Design the trough that carries a sealant cartridge and ties the two ends of a caulking gun together. The cartridge is 66 mm across and is laid in from above.

Take the rear cup's outer back as datum. That cup is 2 mm thick, 34.9 mm in inside radius, and reaches 24 mm forward; its inside corner ends 5 mm from the datum. The front yoke's outer face is 332 mm ahead. The yoke is 2.5 mm thick, has the same inside radius, reaches 15 mm back, and its inside corner ends 5 mm behind its face. Both ends are spot welded to this part, and our welders allow 3:1 in thickness.

A rivet head, 6.5 mm across, stands inside the yoke at the very bottom, 8.5 mm behind its face.

The ends pull apart with 1,200 N along the axis. Expect rain, knocks and wet sealant. Yearly number: 200,000.

A half tube is enough: it lets the cartridge in from above, and it leaves a press die freely, which more than a half circle would not. The material is S355 sheet, pressed, trimmed and powder coated.

The welds set the thickness. A third of the yoke's 2.5 mm is 0.83 mm, so I use 0.9 mm. That makes the bore 68 mm, 2 mm over the cartridge.

The pull acts on the axis, about 22 mm above the section's centroid. Tension and bending together give about 65 MPa at the upper edges of the plain shell.

Four outward ribs, 0.8 mm high and 75 mm apart, stiffen the sheet round its girth. They are shallow and round-flanked, so they press easily. They run out to the edges, where I estimate 470 MPa at their corners. That is local yielding, to be tested.

The length is 322 mm, so both ends stop where the cups' inside corners begin. A 9 mm notch clears the rivet head.

The model, in OpenSCAD:

```openscad
// Cradle.

$fn = 96;

BORE = 68; // for the quart cartridge, 66 across and 310 to 316 long, whose tail stays in the rear cup
BARREL_LENGTH = 332;
CRADLE_T = 0.9; // thick enough to be spot welded to the yoke
RIB_COUNT = 4;
RIB_FIRST = 55;
RIB_PITCH = 75;
RIB_HEIGHT = 0.8;
RIB_CREST = 4;
RIB_ROOT = 3;
NOTCH_WIDTH = 9; // round the pin rivet's set head
CUP_CORNER = 5;
YOKE_CORNER = 5;
CRADLE_R = BORE / 2 + CRADLE_T;
CRADLE_LENGTH = BARREL_LENGTH - CUP_CORNER - YOKE_CORNER;
PIN_FROM_FRONT = 8.5;
ARC_STEPS = 8; // per root fillet, and twice as many per crest

// one face of the sheet, from front to rear, as [radius, x] points
function cradle_form(inset) =
    let (
        r = CRADLE_R - inset,
        crest_y = CRADLE_R + RIB_HEIGHT - RIB_CREST,
        root_y = CRADLE_R + RIB_ROOT,
        // from the centre of a rib's crest to the centre of its root fillet
        dy = root_y - crest_y,
        dx = sqrt(pow(RIB_CREST + RIB_ROOT, 2) - pow(dy, 2)),
        // where the crest meets the root fillet, as an angle from the radial line
        meet = atan2(dx, dy),
        step = meet / ARC_STEPS,
        crest_r = RIB_CREST - inset,
        root_r = RIB_ROOT + inset
    )
    concat(
        [[r, -CUP_CORNER - CRADLE_LENGTH]],
        [for (i = [RIB_COUNT - 1 : -1 : 0])
            let (x = -RIB_FIRST - i * RIB_PITCH)
            each concat(
                [for (k = [0 : ARC_STEPS])
                    [root_y - root_r * cos(k * step), x - dx + root_r * sin(k * step)]],
                [for (k = [1 - ARC_STEPS : ARC_STEPS - 1])
                    [crest_y + crest_r * cos(k * step), x + crest_r * sin(k * step)]],
                [for (k = [-ARC_STEPS : 0])
                    [root_y - root_r * cos(k * step), x + dx + root_r * sin(k * step)]]
            )],
        [[r, -CUP_CORNER]]
    );

module shell() {
    outer = cradle_form(0);
    inner = cradle_form(CRADLE_T);
    rotate([-90, 0, -90])
        rotate_extrude(angle = 180, $fn = 192)
            polygon(concat(outer, [for (i = [len(inner) - 1 : -1 : 0]) inner[i]]));
}

module notch() {
    translate([-BARREL_LENGTH, 0, -2 * CRADLE_R])
        hull()
            for (x = [-PIN_FROM_FRONT, PIN_FROM_FRONT])
                translate([x, 0, 0])
                    cylinder(h = 2 * CRADLE_R, d = NOTCH_WIDTH);
}

difference() {
    shell();
    notch();
}
```
